The spring balancer of our robot arm needs its barrel. Two nested compression springs, the larger 160 mm outside, stand in it on the lower cap. Free, they are 900 mm long, and even with the arm upright they press with 7 kN. A piston with a 164.4 mm bronze ring presses on them from above and travels 280 mm in grease.

A cap closes each end, with a spigot 165.4 mm across and 6 mm long. The caps' seating faces are 725 mm apart. At full stroke the springs push the lower cap away with 16.6 kN, while the upper cap hangs from the elbow, so the barrel carries that pull from cap to cap, on every cycle.

The arm's side passes 119 mm from the barrel's axis; stay within 115 mm. Hands touch the ends during assembly. One per robot, 300 a year.

The pull itself is nothing for a steel tube; how the caps are held decides the wall. I take drawn S355 tube, 190 mm outside and 166 mm inside, sawn to 725 mm. The bore gives the ring 1.6 mm of play on diameter and the larger spring 3 mm a side, and the outside radius of 95 mm stays well inside the 115 mm allowed.

With 6,710 mm² of section, 16.6 kN is only 2.5 MPa. But the 12 mm wall lets the cap screws go straight into its ends: twelve M6 on a 178 mm circle, tapped 16 mm deep, with 3 mm of metal on each side of the thread. An 8 mm wall would leave 1 mm. Each screw carries 1.4 kN of the spring force. Flanges would need welding, and would distort the bore.

The screws hold the caps, but they cannot let the springs down. Free springs on the lower cap's spigot stand 181 mm out of the barrel, and the threads let go after 16 mm at most, so a cap unscrewed by hand is thrown off with more than 6 kN behind it. So the barrel carries a warning, painted on the outside near each end in yellow letters 10 mm high: "Loaded springs: open only in a press". It runs lengthwise and stands three times round the barrel, 120° apart, so that one shows however the barrel is turned. The last cap goes on, and the first comes off, in a press with at least 250 mm of stroke.

Both ends are deburred to a 0.4 mm chamfer inside and out, for the hands and for the ring as it goes in.

The model, in build123d:

```python
"""Balancer barrel."""

import math
from collections import namedtuple
from build123d import *

RIGHT, LEFT, AHEAD, BACK, UP, DOWN = (Vector(v) for v in ((1, 0, 0), (-1, 0, 0), (0, 1, 0), (0, -1, 0), (0, 0, 1), (0, 0, -1)))
Drill = namedtuple("Drill", "spots out d depth")  # plain holes; out points away from the metal
Ream = namedtuple("Ream", "spots out d depth point", defaults=[140])  # dowel holes; point: the angle of the drill that goes first
Tap = namedtuple("Tap", "spots out d depth drilled", defaults=[0])  # tapped holes, drilled three pitches deeper, or on as a grease way
Seat = namedtuple("Seat", "spots out steps")  # stepped bores with a lead-in: (diameter, depth) from the face inward
PITCH = {3: 0.5, 4: 0.7, 5: 0.8, 6: 1, 8: 1.25, 10: 1.5, 12: 1.75, 16: 2, 20: 2.5, 30: 2}
LEAD_IN = 0.6  # chamfer on bores, spigots and shaft ends
EDGE_BREAK = 0.4  # on cut edges that a hand meets
REAM_PAST = 3  # the drill goes this far past the reamer


def facing(at, out, across=None):
    """The plane through at that looks along out."""
    return Plane(Vector(at), across or (AHEAD if abs(Vector(out).X) > 0.9 else RIGHT), out)


def ring(at, out, circle, count, phase=0):
    """Spots evenly spaced on a bolt circle."""
    return [facing(at, out).from_local_coords(Vector(circle / 2, 0).rotate(Axis.Z, phase + 360 * k / count)) for k in range(count)]


BARREL_D = 190
BARREL_BORE = 166
BARREL_L = 725
CAP_SCREWS = 12
BARREL_CIRCLE = (BARREL_D + BARREL_BORE) / 2
BARREL_CUTS = dict(top=Tap(ring((0, 0, 0), UP, BARREL_CIRCLE, CAP_SCREWS, 15), UP, 6, 16), bottom=Tap(ring((0, 0, -BARREL_L), DOWN, BARREL_CIRCLE, CAP_SCREWS, 15), DOWN, 6, 16))


def polygon(points, plane=Plane.XY, radius=0):
    turning = sum(a[0] * b[1] - a[1] * b[0] for a, b in zip(points, [*points[1:], points[0]]))
    with BuildSketch(plane) as outline:
        Polygon(*(points if turning > 0 else points[::-1]), align=None)
        if radius:
            fillet(outline.vertices(), radius)
    return outline.sketch


def spun(points):
    """The solid that the outline (radius, z) sweeps round z."""
    with BuildPart() as solid:
        revolve(polygon(points, Plane.XZ), Axis.Z)
    return solid.part


def hole_outline(cut):
    """Half the section of one hole: radius, and height over its face."""
    if isinstance(cut, Seat):
        r = cut.steps[0][0] / 2
        points, top = [(0, 0), (r + LEAD_IN, 0)], LEAD_IN
        for d, depth in cut.steps:
            points, top = points + [(d / 2, -top), (d / 2, -depth)], depth
        return points + [(0, -top)]
    over = 1 if isinstance(cut, Ream) else 0  # some start on a sloping skin
    points = [(0, over), (cut.d / 2, over), (cut.d / 2, -cut.depth)]
    if isinstance(cut, Drill):
        return points + [(0, -cut.depth)]
    d, depth = pilot_hole(cut)
    point = cut.point if isinstance(cut, Ream) else 140
    return points + [(d / 2, -cut.depth), (d / 2, -depth), (0, -depth - d / 2 * math.tan(math.radians(90 - point / 2)))]


def pilot_hole(cut):
    """Diameter and depth of the drill that goes before a tap or a reamer."""
    return (cut.d - PITCH[cut.d], cut.drilled or cut.depth + 3 * PITCH[cut.d]) if isinstance(cut, Tap) else (cut.d - (0.3 if cut.d <= 13 else 0.25), cut.depth + REAM_PAST)


def holes(*cuts):
    """The metal that these features take away."""
    return [facing(at, cut.out).location * hole for cut in cuts for hole in [spun(hole_outline(cut)).solid()] for at in cut.spots]


def long_wires(face):
    """A plate's outline and its windows, without the screw holes."""
    return [face.outer_wire(), *(w for w in face.inner_wires() if w.length > 100)]


def cut_edges(blank, along=Axis.Z):
    """Those on both faces of a plate, or at both ends of a tube."""
    faces = blank.faces().sort_by(along)
    return [edge for face in (faces[0], faces[-1]) for wire in long_wires(face) for edge in wire.edges()]


with BuildPart() as barrel:
    with BuildSketch():
        Circle(BARREL_D / 2)
        Circle(BARREL_BORE / 2, mode=Mode.SUBTRACT)
    extrude(amount=-BARREL_L)
    chamfer(cut_edges(barrel), EDGE_BREAK)
    add(holes(*BARREL_CUTS.values()), mode=Mode.SUBTRACT)

# Painted lengthwise on the outside near each end, three times round, 120 degrees apart: "Loaded springs: open only in a press"
result = barrel.part
```
